Design the roller of the swivelling caster under the nose of a robot vacuum. It turns freely on a fixed steel pin of 2.98 mm, whose axis is 10 mm above the floor. Measured from the pin's middle, the fork's cheeks stand 7.35 mm to each side at axle height and 7.25 mm near the top of the fork. There is 10.8 mm of room ahead, behind and above. At worst the roller carries the whole loaded robot, 30 N, as the nose mounts a sill. It rolls at 0.3 m/s on wood, tile and rugs, among hair, grit and damp, gets no grease, and must not mark the floor as the caster swings round. Yearly need: 60,000.

Acetal runs dry on steel and shrugs off damp, so the roller needs no bush. It is injection moulded.

The bore is 3.2 mm, loose enough for some grit. Over the full 14 mm width, 30 N gives 30 / (2.98 × 14) = 0.7 MPa on the pin, at a rubbing speed of about 0.05 m/s. The width leaves at least 0.25 mm beside each cheek.

The tread is crowned, from about 19.6 mm across in the middle to 18.4 at the sides, with 1 mm edge radii. It touches near its middle and so scrubs less when the caster swivels. The crown ends 0.2 mm short of the nominal floor, and under load the pin lies 0.1 mm below the middle of its loose bore, so the nose settles by 0.3 mm.

A solid roller would sink and cool slowly. A ring 6 mm deep is therefore cored from each side. That leaves a 2 mm web, a hub wall of about 2 mm and a rim of 2 to 2.8 mm.

The model, in build123d:

```python
"""Caster wheel."""

from build123d import *

SIDES = (1, -1)  # left, right
CASTER_WHEEL_D = 20
CASTER_WHEEL_W = 14


def poly(*corners):
    """A polygon through (x, y) or (x, y, corner radius)."""
    if sum(a[0] * b[1] - b[0] * a[1] for a, b in zip(corners, corners[1:] + corners[:1])) < 0:
        corners = corners[::-1]
    with BuildSketch() as sketch:
        Polygon(*(c[:2] for c in corners), align=None)
        for x, y, r in (c for c in corners if len(c) > 2):
            fillet(sketch.vertices().sort_by_distance((x, y, 0))[0], r)
    return sketch.sketch


def spun(*corners):
    """A section (radius, z) turned about z."""
    return Solid.revolve((Plane.XZ * poly(*corners)).face(), 360, Axis.Z)


r, half = CASTER_WHEEL_D / 2, CASTER_WHEEL_W / 2
with BuildPart() as wheel:
    add(spun((1.6, -half), (r - 0.8, -half, 1), (r, 0, 30), (r - 0.8, half, 1), (1.6, half)))
    for way in SIDES:
        add(spun((3.5, way * half), (r - 2.8, way * half), (r - 3, way), (3.7, way)), mode=Mode.SUBTRACT)

result = wheel.part
```
